Hold a plastic fuel tank down on a mower's deck, on slopes of 45 degrees and beside a shaking engine. Full, the tank weighs about 5.5 kg. A groove 31 mm wide and 4 mm deep runs up its two ends and over its top; in the groove the tank is 212 mm long and 166 mm high. Foam that squeezes to 2 mm lies on top. Two M6 threads in the deck stand 124 mm either side of the tank's middle, and cross ribs limit the length to 281 mm. The tank has to come out for cleaning. The yearly number is 300.

The load is small: 5.5 kg on a 45 degree slope pushes sideways with 38 N. What matters is that the strap stays in its groove and keeps the foam squeezed.

A hat-shaped strip of 2 mm DC01, 30 mm wide, does this with four bends and no buckle. It is laser-cut, folded and powder coated. The legs are 213 mm apart inside, leaving 0.5 mm at each end of the tank. The inner height is 168 mm, the tank plus squeezed foam, so tightening the feet sets the pressure by itself. The strap's top ends level with the tank's own top, 170 mm above the deck.

The feet reach 134 mm from the middle, 6.5 mm short of the ribs, and have 6.6 mm holes for the bolts. Two bolts free the tank.

The part in CadQuery (millimetres):

```python
"""Tank strap."""

import cadquery as cq

SIDES = (-1, 1)
CLEAR = {3: 3.4, 4: 4.5, 6: 6.6, 8: 9, 10: 11, 12: 13, 16: 16.5, 20: 20.5}  # bolt holes
TANK = (220, 200, 170)
TANK_GROOVE = 4
STRAP_W = 30
STRAP_T = 2
STRAP_FOOT = 26
TANK_PAD = 2
TANK_WAIST = (TANK[0] - 2 * TANK_GROOVE, TANK[2] - TANK_GROOVE)


def hat_strap(length, height, beside, above):
    """A strap over a block that stands on z = 0, with room beside and above it, and a foot and a hole at each end."""
    half, foot, top = length / 2 + beside + STRAP_T, length / 2 + STRAP_FOOT + 2, height + above + STRAP_T
    skin = [(-foot, STRAP_T), (-half, STRAP_T), (-half, top), (half, top), (half, STRAP_T), (foot, STRAP_T)]
    inner = half - STRAP_T
    underside = [(foot, 0), (inner, 0), (inner, top - STRAP_T), (-inner, top - STRAP_T), (-inner, 0), (-foot, 0)]

    def corners_at(*heights):
        return lambda e: abs(e.Center().x) < foot - 1 and any(abs(e.Center().z - z) < 0.01 for z in heights)

    strap = cq.Workplane("XZ").polyline(skin + underside).close().extrude(STRAP_W / 2, both=True)
    strap = strap.edges("|Y").filter(corners_at(0, top)).fillet(2 * STRAP_T)
    strap = strap.edges("|Y").filter(corners_at(STRAP_T, top - STRAP_T)).fillet(STRAP_T)
    holes = (
        cq.Workplane("XY")
        .pushPoints([(end * (length / 2 + STRAP_FOOT - 8), 0) for end in SIDES])
        .circle(CLEAR[6] / 2)
        .extrude(STRAP_T)
    )
    return strap.cut(holes)


result = hat_strap(*TANK_WAIST, 0.5, TANK_PAD)
```
